Inside a reception robot, two upright posts stand 200 mm apart, measured between their inner faces. Each is 20 mm wide and 40 mm deep. Three ties join them, 300, 480 and 660 mm above the posts' feet, and this is the tie.

At each tie's height, both posts have two 5.5 mm through holes, side by side on a level line, 10 mm in front of and behind the post's middle. Screws come through from outside.

A flat tray of electronics hangs against the rear of the posts, which the tie should meet flush. Where it is fixed, its M4 screws enter the tie 60 mm to each side of the middle. Tray and units weigh about 20 N.

Sideways, the frame sees at most 100 N, the push at which the robot would tip. Dry, indoors; 900 pieces a year.

Extruded 20 × 40 mm profile in 6063-T6 brings nearly every feature with it, so the work is one saw cut to 200 mm and four threads. As deep as the posts, it lies flush with their rear faces.

Its two core holes are 20 mm apart, like the holes in the posts, and their 4.2 mm bore is the tapping size for M5. Each end is tapped 18 mm deep without drilling. Two screws an end also stop the rail from turning.

The rear edge has a 6 mm slot. Nuts for the tray's M4 screws slide to 60 mm from the middle, and give way a little if the tray's holes are off. The loads are small for this section. The tray hangs 20 N on it, and the 100 N push not only runs along the rail but racks the frame. Even if the posts' feet gave like hinges, 50 N a post at 300 + 90 mm would bend the lowest rail's ends with 20 N m. That is about 15 N/mm² in the rail, which yields at 170 or more, and 1 kN on each M5 screw, 10 mm from the rail's edge. Square ends matter more, as they set the posts upright.

CAD program (CadQuery, mm):

```python
"""Cross rail, drawn standing on one end: z runs along it from that end, and y from front to rear."""

import math
import cadquery as cq

MAST_X = 110
MAST_TAP = 18
PROFILE_W, PROFILE_L, PROFILE_CORE, PROFILE_SLOT, PROFILE_LIP = 20, 40, 4.2, 6.2, 1.8
CORE_Y = (-10, 10)
CORES = [(0, y) for y in CORE_Y]


def mast_profile(length):
    """20 x 40 aluminium profile with six 6 mm slots and two core holes."""
    face, mouth, lip = PROFILE_W / 2, PROFILE_SLOT / 2, PROFILE_W / 2 - PROFILE_LIP
    points = [(face, mouth), (lip, mouth), (lip, 5.5), (6.8, 5.5), (4, 2.7)]
    points += [(u, -v) for u, v in reversed(points)]
    slot = cq.Workplane("XY").polyline(points).close().extrude(length)
    hollow = (
        cq.Workplane("XY")
        .polyline([(8.2, -2.6), (8.2, 2.6), (5.6, 2.6), (2.4, 5.8), (-2.4, 5.8), (-5.6, 2.6), (-8.2, 2.6), (-8.2, -2.6), (-5.6, -2.6), (-2.4, -5.8),
                   (2.4, -5.8), (5.6, -2.6)])
        .close()
        .extrude(length)
    )

    profile = (
        cq.Workplane("XY")
        .box(PROFILE_W, PROFILE_L, length, centered=(True, True, False))
        .edges("|Z")
        .fillet(1.5)
        .cut(hollow)
    )
    for y in CORE_Y:
        for turn in (0, 180, math.copysign(90, y)):
            profile = profile.cut(slot.rotate((0, 0, 0), (0, 0, 1), turn).translate((0, y, 0)))
    return profile.cut(cq.Workplane("XY").pushPoints(CORES).circle(PROFILE_CORE / 2).extrude(length))


CROSS_L = 2 * MAST_X - PROFILE_W

rail = mast_profile(CROSS_L)
for z in (0, CROSS_L - MAST_TAP):
    rail = rail.cut(cq.Workplane("XY", origin=(0, 0, z)).pushPoints(CORES).circle(5 / 2).extrude(MAST_TAP))

result = rail
```
